A steel plate on a welding table is placed by two locators 762 mm apart. The first is round and fixes the position. You're designing the second, which should only stop the plate from swinging, and must forgive 0.05 mm of error in the spacing. Each locator sits in a seat on a beam that runs square to the line between them.

From the seat's top: the socket below is 14 H7, 6 mm deep; the plate's hole is 12 H7 from 4 to 12 mm up and wider beneath. An M8 screw runs down the middle, and its head has tapered to 8 mm at a height of 10 mm. The plate weighs 21.5 kg and is lifted off now and then. Yearly quantity 12,000.

A full round nose would have only 0.01 mm to give each way, so I cut it back along the line to the first locator. Two eccentric grinds of 12.15 mm diameter, offset 0.4 mm, take about 0.3 mm off each of those sides. What remains is two lands about 2.2 mm wide that bear crosswise. In the smallest hole the plate can now shift 0.054 mm each way along the line, and still only 0.01 across it.

The rest is a hollow sleeve: an 8.4 mm bore for the screw, a 14.04 mm foot pressed 6 mm into the seat, and an 11.98 mm nose that ends 9.5 mm up, clear of the screw's head. It is cold headed from 16MnCr5, case hardened because the narrow lands would wear quickly if soft, then ground. It has to be pressed in with its lands facing along the beam.

The model, in CadQuery:

```python
"""Diamond bushing. Its nose is relieved along y, the line to the round bushing, and bears only across it.
z = 0 is the foot's underside, 6 mm below the seat's top."""

import cadquery as cq

MOUNT_D = 12
BUSH_L, BUSH_SUNK, BUSH_BORE, BUSH_LEAD = 15.5, 6, 8.4, 0.4
BUSH_SOCKET = 14  # H7
BUSH_FOOT_D, BUSH_NOSE_D = BUSH_SOCKET + 0.04, MOUNT_D - 0.02
RELIEF_D, RELIEF_OFFSET = 12.15, 0.4  # two eccentric rounds leave the diamond's lands


def make_bushing():
    return (
        cq.Workplane("XY")
        .circle(BUSH_FOOT_D / 2)
        .extrude(BUSH_SUNK)  # pressed into the seat
        .faces(">Z")
        .workplane()
        .circle(BUSH_NOSE_D / 2)
        .extrude(BUSH_L - BUSH_SUNK)  # slips into the plate
        .faces("<Z or >Z")
        .edges()
        .chamfer(BUSH_LEAD)
        .faces(">Z")
        .workplane()
        .hole(BUSH_BORE)
    )


bushing = make_bushing()
for side in (-1, 1):
    relief = (
        cq.Workplane("XY")
        .workplane(offset=BUSH_SUNK)
        .circle(BUSH_FOOT_D / 2)
        .moveTo(0, side * RELIEF_OFFSET)
        .circle(RELIEF_D / 2)
        .extrude(BUSH_L)
    )
    bushing = bushing.cut(relief)

result = bushing
```
